Please design the rod that guides our drive wheel's suspension. Two hang from an aluminium bar and a block slides up and down on them; we need 800 a year.

All distances are down from the bar's underside. Above it, the rod sits in a blind socket 19.92 mm in diameter and 20 mm deep, and an M10 screw comes through the socket's floor. A self-locking M22 x 1.5 nut, 22 mm high, presses a spring down; its lower face is set anywhere from 32 to 39 mm. Two PTFE-lined bushes of 20 mm bore run at 88 to 103 and 181 to 196 mm, and rise 12 mm from there. A rod wiper reaches down to 201 mm. A stop collar is held by a 6 mm pin across the rod at 160 mm, in line with the axle.

The worst bending moment is 300 N m at the bar's underside, and it reverses with driving. Floors are wet and dusty. The rod has to be held from its lower end while the nut is run on.

The bar's underside decides the diameter: 300 N m on a solid 20 mm section gives 300,000 / 785 = 382 MPa. Quenched and tempered 42CrMo4 yields near 750 MPa, so it holds, provided nothing cuts into that section. The M10 hole therefore stops 16.5 mm deep, inside the 20 mm socket, and the diameter has no step there. Whether it lasts under the reversing load is for a fatigue test. The top is 20 mm, 0.08 mm larger than the socket, for a press fit.

The nut's thread stands on a raised band, whose 20.2 mm root is no thinner than the rod. The band is 29 mm long: the nut's 22 plus 7 of adjustment. Ramps 4 mm long lead into it.

The rod is turned from bar, 223 mm long, and ground. The shank is ground to 19.95 mm, which leaves room for 0.015 mm of hard chrome against rust and grit. A 10 mm hexagon socket in the foot holds the rod against the nut's torque.

The part in FreeCAD (millimetres):

```python
"""Guide rod. Solid and without a step where it leaves the bar, because it bends most there. A key in its foot holds it while the nut is run on.
Its foot stands on z = 0, z is up, and the bar's underside is at z = 203."""

import math

import FreeCAD as App
import Part
from FreeCAD import Vector

SLIP = 0.02
PITCH = {2.5: 0.45, 3: 0.5, 4: 0.7, 5: 0.8, 6: 1.0, 8: 1.25, 10: 1.5}
CORE = {2.5: 2.05, 3: 2.5, 4: 3.3, 5: 4.2, 6: 5.0, 8: 6.8, 10: 8.5}
TYRE_D = 180
AXLE_Z = TYRE_D / 2
BLOCK_H = 144
SHOULDER_DROP = 12
SHOULDER_Z = AXLE_Z + BLOCK_H / 2 - SHOULDER_DROP
ROD_D = 20
ROD_THREAD, ROD_RAMP = (22, 1.5), 4  # the thread stands on a raised band, so that its root is no thinner than the rod
CHROME = 0.015
FOOT_HEXAGON = (10, 10)
FOOT_PILOT = (10.2, 14)
BAR_T = 25
BAR_TOP_Z = 274
SOCKET_L, SOCKET_HOLE, ROD_TOP_THREAD = 20, 14, 13.5
BUSH_FLANGE = 8
BUSH_L = 60
LINER_L = 15
WIPER = (20, 26, 4)
WIPER_LAND = 1
SPRING_L = 51
SPRING_FREE = 55
TRAVEL = 12
SEAT_T = 4
NUT_H = 22
STOP_T = 12
STOP_PIN = (6, 28)
BUFFER_T = 3
SPRING_Z = SHOULDER_Z + BUSH_FLANGE
SEAT_Z = SPRING_Z + SPRING_L
BAR_Z = BAR_TOP_Z - BAR_T
BUSH_Z = SPRING_Z - BUSH_L
STOP_Z = BUSH_Z - BUFFER_T - STOP_T
BORE_FLOOR_Z = STOP_Z - TRAVEL - BUFFER_T
LOWER_LINER_Z = BORE_FLOOR_Z - LINER_L
LOWER_WIPER_Z = LOWER_LINER_Z - WIPER_LAND
ROD_Z = LOWER_WIPER_Z - WIPER[2] - 2
ROD_L = BAR_Z + SOCKET_L - ROD_Z
PRELOAD = (-3, SPRING_FREE - SPRING_L)  # the nut's settings, from the most that the spring bears up to its free length
ROD_BAND = (SEAT_Z + SEAT_T + PRELOAD[0] - ROD_Z, SEAT_Z + SEAT_T + NUT_H + PRELOAD[1] - ROD_Z)
SHANK_D, SHANK_L = ROD_D - SLIP - 2 * CHROME, ROD_BAND[0] - ROD_RAMP
STOP_PIN_AT = STOP_Z + STOP_T / 2 - ROD_Z
DOWN = Vector(0, 0, -1)


def bore(shape, diameter, depth, top):
    """A hole down from the point top."""
    return shape.cut(Part.makeCylinder(diameter / 2, depth, top, DOWN))


def drilled_depth(size, thread):
    return thread + 2 * PITCH[size]


def tapped(shape, size, thread, top):
    shape = bore(shape, size, thread, top)
    return bore(shape, CORE[size], drilled_depth(size, thread), top)


# (diameter, z)
ROD_SECTION = [
    (0, 0), (SHANK_D - 1, 0), (SHANK_D, 1.5), (SHANK_D, SHANK_L), (ROD_THREAD[0], ROD_BAND[0]), (ROD_THREAD[0], ROD_BAND[1]),
    (ROD_D, ROD_BAND[1] + ROD_RAMP), (ROD_D, ROD_L - 1), (ROD_D - 0.6, ROD_L), (0, ROD_L)]

points = [Vector(d / 2, 0, z) for d, z in ROD_SECTION]
half = Part.Face(Part.makePolygon(points + points[:1]))
rod = half.revolve(Vector(0, 0, 0), Vector(0, 0, 1), 360)

top = Vector(0, 0, ROD_L)
rod = tapped(rod, 10, ROD_TOP_THREAD, top)
rod = rod.cut(Part.makeCone(SOCKET_HOLE / 2, 5, SOCKET_HOLE / 2 - 5, top, DOWN))

rod = rod.cut(Part.makeCylinder(STOP_PIN[0] / 2, ROD_D, Vector(0, -ROD_D / 2, STOP_PIN_AT), Vector(0, 1, 0)))

rod = rod.cut(Part.makeCylinder(FOOT_PILOT[0] / 2, FOOT_PILOT[1]))
corner_r = FOOT_HEXAGON[0] / 2 / math.cos(math.radians(30))
corners = [Vector(corner_r * math.cos(math.radians(60 * k)), corner_r * math.sin(math.radians(60 * k)), 0) for k in range(6)]
hexagon = Part.Face(Part.makePolygon(corners + corners[:1]))
rod = rod.cut(hexagon.extrude(Vector(0, 0, FOOT_HEXAGON[1])))

result = rod
Part.show(result)
```
